This beam joins the front and rear cross frames on the right side of a crop spraying drone, and carries leads inside. Its axis is 574.1 mm long between two parallel frame faces, each 25.2° off square, top forward. At each end four tongues enter it, an upper and a lower one along each side wall, 60 mm long, 29.6 mm over their outer faces and together 65.4 mm high. Square to the frame face, each such pair takes M6 screws 9 mm in at ±25 mm and 50 mm in at ±6 mm.

From the axis's middle (x forward, z up), M5 bolts cross it at (186.7, −22.6), (200.8, 23.3), (34.4, 23.4) and (76.2, 23.1). Rivet nuts needing 7 mm holes sit outside at (154.1, 13.8), (139.7, −17), (−154.1, −13.8) and (−139.7, 17). A 12 mm cable grommet sits on top at x = 118; cable ties pass the top at x = −70 and −235. A type plate takes four 2.4 mm rivets outside, at x = −40 ± 33, z = ±16. Bending reaches 310 N m. We need 20,000 a year.

The beam has to be stiff in bending, hollow for the leads and open at both ends for the tongues. A box section does all three, and a constant section can be bought as extrusion, sawn at 25.2° and drilled. 6061-T6 is strong enough and takes anodising.

The inside is 30 × 66 mm, which leaves at least 0.2 mm beside the tongues and 0.3 mm above and below them for a bond line. With 2 mm walls the outside is 34 × 70 mm, and the beam weighs about 0.6 kg.

The weakest section is at the 12 mm cable hole, because it cuts the top wall, where bending stress is highest. There the section modulus falls from 7,230 to about 6,000 mm³, and 310 N m gives 52 MPa against a yield of about 240 MPa.

Tongue screws get 6.2 mm holes in both side walls. The M5 bolts pass right through at 5.5 mm. Ties thread through pairs of 5.5 mm holes, 16 mm apart. The rivet nuts and type plate need holes in the outer wall only.

CAD program (build123d, mm):

```python
"""Right beam."""

from math import copysign, radians, sin, tan
from build123d import *

DRAFT = 1
LEAN = 8  # the fold axes lean toward the nose
FRONT_AT, REAR_AT = (303, 0, 620), (-305, 0, 459)  # middles of the cross frames
PIN_Y = 240
FOLDED = 10  # folded arm, from the beam
FRAME_IN = -30
BEAM_W = 34
BEAM_H = 70
BEAM_WALL = 2
TONGUE_SCREWS = [(-39, 25), (-80, 6)]
BEAM_TIE_X = {"supply": -235, "signal": -70}
PLATE_X = -40
PLATE_RIVETS = (33, 16)
RIVET_D = 2.5
CLIP_AT = 162
CLIP_SCREWS = (-44, -78)
GUIDE_X = 160
GUIDE_BOLT_X = 24
GUIDE_BOLT_Z = (573, 621)
SEAT_BOLTS = [(25, 572), (65, 584)]
GROMMET_X = 118
GROMMET_D = 12
TUBE_Y = -19
FRAME = {"front": Location(FRONT_AT, (0, LEAN, 0)), "rear": Location(REAR_AT, (0, LEAN, 0)) * Rot(0, 0, 180)}
SIDE = Plane.XZ.location
X, Y, Z = Vector(1, 0, 0), Vector(0, 1, 0), Vector(0, 0, 1)


def at(frame, *p):
    return (frame * Pos(*p)).position


def rect(x0, x1, y0, y1):
    return [(x0, y0), (x1, y0), (x1, y1), (x0, y1)]


def corners(x, y):
    return rect(-x, x, -y, y)


def paired(points):
    """The points, then their images across y = 0 in reverse."""
    return [*points, *((p[0], -p[1], *p[2:]) for p in reversed(points) if p[1])]


def rounded(points, radii, close=True):
    """A polyline with an arc in each corner that has a radius."""
    stops = []
    for k, (p, r) in enumerate(zip(points, radii)):
        a, b = (points[k - 1] - p).normalized(), (points[(k + 1) % len(points)] - p).normalized()
        half = radians(a.get_angle(b)) / 2
        stops.append([p + a * (r / tan(half)), p + (a + b).normalized() * (r / sin(half) - r), p + b * (r / tan(half))] if r else [p])
    edges = []
    for k, stop in enumerate(stops):
        if len(stop) > 1:
            edges.append(Edge.make_three_point_arc(*stop))
        if close or k + 1 < len(stops):
            edges.append(Edge.make_line(stop[-1], stops[(k + 1) % len(stops)][0]))
    return Wire(edges)


def sketch(points, z=0, r=0, inset=0):
    """A closed outline of corners (x, y) or (x, y, radius), moved inward by inset."""
    spots = [Vector(p[0], p[1], z) for p in points]
    turn = copysign(1, sum(a.cross(b).Z for a, b in zip(spots, spots[1:] + spots[:1])))
    moved, radii = [], []
    for k, p in enumerate(spots):
        a, b = (p - spots[k - 1]).normalized(), (spots[(k + 1) % len(spots)] - p).normalized()
        moved.append(p + Z.cross(a + b) * (turn * inset / (1 + a.dot(b))))
        radius = points[k][2] if len(points[k]) > 2 else r
        radii.append(radius and max(radius - inset * copysign(1, turn * a.cross(b).Z), 0.3))
    return rounded(moved, radii)


def pad(points, z0, z1, r=0, draft=DRAFT, inset=0):
    """An outline at z0, extruded to z1 and narrowing on the way by its draft."""
    if not draft:
        return Solid.extrude(Face(sketch(points, z0, r, inset)), (0, 0, z1 - z0))
    return Solid.make_loft([sketch(points, z0, r, inset), sketch(points, z1, r, inset + abs(z1 - z0) * tan(radians(draft)))], True)


def turned(profile):
    """A profile of corners (radius, z) revolved about z."""
    return Solid.revolve(Face(SIDE * sketch(profile)), 360, Axis.Z)


def across(points, y0=-400, y1=400, r=0):
    """A side outline (x, z), extruded from y0 to y1."""
    return SIDE * pad(points, -y1, -y0, r, 0)


def keep(solid):
    add(solid, mode=Mode.INTERSECT)


PITCH = {3: 0.5, 4: 0.7, 5: 0.8, 6: 1, 8: 1.25, 10: 1.5}


def hole(start, along, d, depth, kind="drill", lead=0):
    """kind: drill, point (drilled, blind), ream, seat (reamed, blind), tap (through), blind (tapped to depth, drilled deeper) or sink (the far mouth of a bore); lead: its chamfer."""
    return {"at": Vector(start), "along": Vector(along), "d": d, "depth": depth, "kind": kind, "lead": lead}


def drill(holes):
    tools = []
    for h in holes:
        r, depth = h["d"] / 2, h["depth"]
        profile = [(0, 0), (r, 0), (r, depth), (0, depth)]
        if h["kind"] == "blind":
            core, floor = r - PITCH[h["d"]] / 2, depth + 3 * PITCH[h["d"]]
            profile[3:] = [(core, depth), (core, floor), (0, floor + 0.6 * core)]
        if h["kind"] in ("point", "seat"):
            profile[3] = (0, depth + 0.6 * r)
        if h["lead"]:
            profile[1:2] = [(r + h["lead"], 0), (r, h["lead"])]
        tools.append(Plane(h["at"], z_dir=h["along"]).location * turned(profile))
    add(tools, mode=Mode.SUBTRACT)


BEAM_ENDS = [at(FRAME[end], FRAME_IN, 0, 0) for end in ("rear", "front")]
BEAM_L = (BEAM_ENDS[1] - BEAM_ENDS[0]).length
BEAM_SLOPE = (BEAM_ENDS[1] - BEAM_ENDS[0]).get_angle(X)
BEAM = Location((BEAM_ENDS[0] + BEAM_ENDS[1]) / 2, (0, -BEAM_SLOPE, 0))
MITRE = BEAM_SLOPE + LEAN
CLIP_X, CLIP_Y, _ = at(Pos(0, PIN_Y) * Rot(0, 0, 180 - FOLDED), CLIP_AT, TUBE_Y)


def tongue_spots(end):
    return [at(FRAME[end], x, 0, z) for x, z in paired(TONGUE_SCREWS)]


def clip_spots(end):
    return [at(FRAME[end], CLIP_X, 0, z if end == "front" else -z) for z in CLIP_SCREWS]


GUIDE_SPOTS = [Vector(GUIDE_X + GUIDE_BOLT_X, 0, z) for z in GUIDE_BOLT_Z]
SEAT_SPOTS = [Vector(x, 0, z) for x, z in SEAT_BOLTS]


def beam_holes(side):
    def row(spots, face, d, depth):
        return [hole(at(BEAM.inverse(), *p) + Y * face * BEAM_W / 2, Y * -face, d, depth) for p in spots]
    holes = [hole((GROMMET_X, 0, BEAM_H / 2), -Z, GROMMET_D, 3), *row(GUIDE_SPOTS + SEAT_SPOTS, side, 5.5, BEAM_W)]
    for end in FRAME:
        holes += row(tongue_spots(end), side, 6.2, 3) + row(tongue_spots(end), -side, 6.2, 3) + row(clip_spots(end), side, 7, 3)
    holes += [hole((PLATE_X + x, -BEAM_W / 2, z), Y, RIVET_D, 3) for x, z in corners(*PLATE_RIVETS) if side < 0]
    return holes + [hole((x, y, BEAM_H / 2), -Z, 5.5, 3) for x in BEAM_TIE_X.values() for y in (-8, 8)]


side = -1

slant, half = BEAM_H / 2 * tan(radians(MITRE)), BEAM_L / 2
with BuildPart() as part:
    with BuildSketch(Plane.YZ):
        RectangleRounded(BEAM_W, BEAM_H, BEAM_WALL)
        Rectangle(BEAM_W - 2 * BEAM_WALL, BEAM_H - 2 * BEAM_WALL, mode=Mode.SUBTRACT)
    extrude(amount=BEAM_L, both=True)
    keep(across([(-half - 2 * slant, -BEAM_H), (half - 2 * slant, -BEAM_H), (half + 2 * slant, BEAM_H), (-half + 2 * slant, BEAM_H)]))
    drill(beam_holes(side))

result = part.part
```
